Process gas enters a vertical furnace at the foot of its quartz tube but has to be released above the wafers, so that it flows down past all of them to the exhaust. Design the piece that takes it up.

Heights are from the inlet's axis, radii from the tube's axis. The inlet is a level socket in the wall of the steel manifold under the tube, 6.3 mm in bore. It opens at radius 142 mm and is 22 mm deep, with an O-ring for 6 mm tube. The piece is pushed in by hand from inside.

The tube's inner radius is 135 mm and its straight wall ends 905.5 mm up. Pedestal and boat move up and down inside, within a radius of 120 mm; the boat's top stops at 885 mm. An eye on the tube's wall, 8 mm in bore, is centred at radius 129 mm, from 805 to 845 mm up. The tube is lowered over the piece, eye and all, once the piece is in its socket.

Flow is up to 30 l/min of nitrogen and 10 l/min of hydrogen. Wafers run at 400 to 450 °C, bake-out at 900 °C. 150 a year.

Quartz stands the 900 °C bake-out, does not contaminate wafers and expands with the tube beside it. I bend the injector in the flame from one 6 mm tube with a 1 mm wall, then anneal it.

The riser stands at radius 129 mm, in line with the eye. That leaves 3 mm to the tube's wall and 6 mm to the moving pedestal. The eye has 1 mm of play all round, so it keeps the long riser upright and still lets it slide.

The open end is 905 mm up, 20 mm above the boat and just below the dome, so the gas starts above the top wafer.

The level end goes 22 mm into the socket. Only 13 mm lie between the socket's mouth and the riser's axis, so the bend has a radius of 12 mm. A wider bend would begin inside the socket, where the tube must be straight.

The 4 mm bore carries 40 l/min at 667,000 / 12.6 mm² = 53 m/s, cold. The pressure loss is to be tested.

CAD program (build123d, mm):

```python
"""Gas injector. The origin is the middle of its level end, at the socket's bottom, 164 mm from the tube's axis; x points to that axis and z up."""

from typing import NamedTuple
from build123d import *

CUT = Mode.SUBTRACT


class Room(NamedTuple):
    """The box that a piece or a feature fills."""
    x0: float
    x1: float
    y0: float
    y1: float
    z0: float
    z1: float

    @property
    def at(self):
        return Pos(self.x0, self.y0, self.z0)

    @property
    def size(self):
        return (self.x1 - self.x0, self.y1 - self.y0, self.z1 - self.z0)

    @property
    def mid(self):
        return Vector(self.x0 + self.x1, self.y0 + self.y1, self.z0 + self.z1) / 2

    def grown(self, x=0, y=0, z=0):
        return Room(self.x0 - x, self.x1 + x, self.y0 - y, self.y1 + y, self.z0 - z, self.z1 + z)

    def but(self, **faces):
        return self._replace(**faces)


PLATE_16 = 15.88
PORT_Z = 1335
TUBE = 50.8
MAIN_W = 900
INNER_X = MAIN_W / 2 - TUBE
FURNACE_Y = 935
ELEVATOR_SEAT = Pos(INNER_X, FURNACE_Y) * Rot(Z=90)
SCREW_Y = 28
SADDLE_HIGH = 200
SADDLE_Y0 = 30
SADDLE_Y1 = 54


class Lift(NamedTuple):
    seat: Location
    half: float  # half the column's width
    top: float  # of the column
    rails: tuple
    screw: float
    lead: float
    low: float  # the saddle's underside at the foot of the stroke
    stroke: float
    drawn: float  # how far up it stands

    @property
    def face(self):
        return self.seat * Pos(Y=PLATE_16)

    @property
    def shoulder(self):
        return self.low + self.stroke + SADDLE_HIGH + 20

    @property
    def saddle(self):
        return self.face * Pos(Z=self.low + self.drawn)

    @property
    def nut(self):
        """The ball nut's diameter, length, flange diameter and bolt circle."""
        return (36, 51, 58, 47) if self.lead == 5 else (39, 47, 62, 50)

    def on_screw(self, z):
        return self.face * Pos(self.screw, SCREW_Y, z)


ELEVATOR = Lift(ELEVATOR_SEAT, 105, 1510, (-85, 85), 0, 5, 145, 1032, 0)
SADDLE = Room(-60, 160, SADDLE_Y0, SADDLE_Y1, 0, SADDLE_HIGH)
REACH = INNER_X - PLATE_16  # from the column's face to the furnace's axis
ELEVATOR_SADDLE = SADDLE.but(x0=-107, x1=107)
ELEVATOR_ARM = Room(ELEVATOR_SADDLE.x0, ELEVATOR_SADDLE.x1, 70, REACH + 100, 66, 66 + 25.4)
SHOULDER_L = 30
ARM_Z = ELEVATOR.low + ELEVATOR_ARM.z0
CAP_THICK = 19
CAP_Z = ARM_Z + SHOULDER_L
CAP_PRESS = 2  # the elevator goes on so far after the cap has met the manifold
MOUTH_Z = CAP_Z + CAP_THICK + ELEVATOR.stroke - CAP_PRESS
MANIFOLD_BORE = 284
MANIFOLD_HIGH = 90
TUBE_Z = MOUTH_Z + MANIFOLD_HIGH
TUBE_L = 930
DOME_R = 70
INJECTOR_D = 6
INJECTOR_WALL = 1
INJECTOR_BEND = 12
INJECTOR_R = 129
INJECTOR = [(-MANIFOLD_BORE / 2 - 22, FURNACE_Y, PORT_Z), (-INJECTOR_R, FURNACE_Y, PORT_Z), (-INJECTOR_R, FURNACE_Y, TUBE_Z + TUBE_L - DOME_R)]
points = INJECTOR
d = INJECTOR_D
wall = INJECTOR_WALL
radius = INJECTOR_BEND

points = [Vector(p) - Vector(points[0]) for p in points]
with BuildPart() as tube:
    with BuildLine() as path:
        FilletPolyline(points, radius=radius) if len(points) > 2 else Line(points)
    with BuildSketch(Plane(points[0], z_dir=points[1])):
        Circle(d / 2)
        if wall:
            Circle(d / 2 - wall, mode=CUT)
    sweep(path=path.wire())

result = tube.part
```
